This part collects heat at about 80 K in a cryopump's refrigerator and joins its two 304 cylinders. From the flat face that carries the radiation shield on 0.1 mm indium foil (80 mm centre hole, six 4.5 mm holes on a 102 mm circle, and midway between two of them a 17 mm notch for the leads, centred 47 mm from the axis and open to the centre hole), the upper cylinder, 76.2 mm outside, ends at 12 mm, and the lower one, 31.75 mm outside and 30 mm inside, enters 5 mm from below; a displacer with sprung seals is lowered through into the lower one. It also takes a 40 W heater of 6 × 20 mm and a 9 mm temperature sensor with an M4 screw, and lets four leads past to the colder stage before the shield goes on; helium inside reaches 28 bar, with vacuum outside, and 500 are needed a year.

Heat has to cross from the shield to the helium with little temperature drop, so this is oxygen-free copper, turned in one piece and brazed to both cylinders.

A disc of 120 mm, 16 mm thick, meets the shield on a ring 20 mm wide outside its centre hole. Six tapped M4 holes take the screws that pull the two together.

The upper cylinder sits 30 mm deep in a collar. At 28 bar the end force is 2.8 × 4,570 mm² = 12.8 kN, or 1.8 MPa in the braze. The lower cylinder's socket is only 5 mm deep, but it carries 2.2 kN, or 4.5 MPa. Between the sockets a funnel narrows from 37 to 30.3 mm and closes the displacer's seals on their way down.

The heater stands in a 6.1 mm hole through the disc, bedded in indium foil, because a bare gap in vacuum passes little heat, and held by an M3 screw from the rim. A slot 6.35 mm wide is open at the rim, so the leads are laid in sideways and stay put when the shield comes off.

The model, in FreeCAD:

```python
"""First station."""

from math import cos, radians, sin

import FreeCAD as App
import Part
from FreeCAD import Vector

TUBE_1 = 76.2
BORE_2 = 30
TUBE_2 = 31.75
BRAZE_GAP = 0.1
STATION_1_D = 120
STATION_1_H = 42
STATION_1_FLOOR = 12
STATION_1_R = 51
STATION_1_SOCKET = 5
STATION_T = 16
STATION_SCREWS = 6
SLEEVE = 5
FUNNEL_D = 37
HEATER_D = 6
HEATER_IN = 9.5
DIODE_IN, DIODE_ANGLE = 6, 330  # the sensor, a diode, sits on the collar's side of the disc, so that its leads are laid before the shield goes on
LEAD_R = 47
LEAD_ANGLE = 30
LEAD_SLOT = 6.35
Y = Vector(0, 1, 0)
Z = Vector(0, 0, 1)


def polar(radius, angle, z=0):
    return Vector(radius * cos(radians(angle)), radius * sin(radians(angle)), z)


def turned(*profile):
    """A body of revolution about z, from (diameter, z) corners."""
    points = [Vector(d / 2, 0, z) for d, z in profile]
    section = Part.Face(Part.makePolygon(points + points[:1]))
    return section.revolve(Vector(), Z, 360)


def heat_station(d, height, tube, floor, screw_r, *middle):
    socket = tube + BRAZE_GAP
    collar = round(tube + 2 * SLEEVE)
    body = turned((d, 0), (d, STATION_T), (collar, STATION_T), (collar, height), (socket, height), (socket, floor), *middle)
    body = body.rotated(Vector(), Z, LEAD_ANGLE)  # puts the seam of the rim where the lead slot opens

    def hole(radius, position):
        return Part.makeCylinder(radius, STATION_T + 2, position - Z)

    holes = [hole(2, polar(screw_r, i * 360 / STATION_SCREWS)) for i in range(STATION_SCREWS)]
    holes.append(hole(2, polar(d / 2 - DIODE_IN, DIODE_ANGLE)))
    holes.append(hole(HEATER_D / 2 + 0.05, Vector(0, HEATER_IN - d / 2, 0)))
    holes.append(Part.makeCylinder(1.5, HEATER_IN, Vector(0, -d / 2, STATION_T / 2), Y))
    for tool in holes:
        body = body.cut(tool)
    return body


socket, throat = TUBE_2 + BRAZE_GAP, BORE_2 + 0.3
station = heat_station(STATION_1_D, STATION_1_H, TUBE_1, STATION_1_FLOOR, STATION_1_R,
                       (FUNNEL_D, STATION_1_FLOOR), (throat, STATION_1_SOCKET + 0.5), (throat, STATION_1_SOCKET), (socket, STATION_1_SOCKET), (socket, 0))

# Lead slot, drawn along x with a round inner end and open at the rim
w = LEAD_SLOT / 2
outer = STATION_1_D - LEAD_R
start, end = Vector(LEAD_R, w, 0), Vector(LEAD_R, -w, 0)
slot = Part.Wire([
    Part.Arc(start, Vector(LEAD_R - w, 0, 0), end).toShape(),
    Part.makeLine(end, Vector(outer, -w, 0)),
    Part.makeLine(Vector(outer, -w, 0), Vector(outer, w, 0)),
    Part.makeLine(Vector(outer, w, 0), start),
])
slot = Part.Face(slot).extrude(Z * STATION_T)
station = station.cut(slot.rotated(Vector(), Z, LEAD_ANGLE))

result = station
Part.show(result)
```
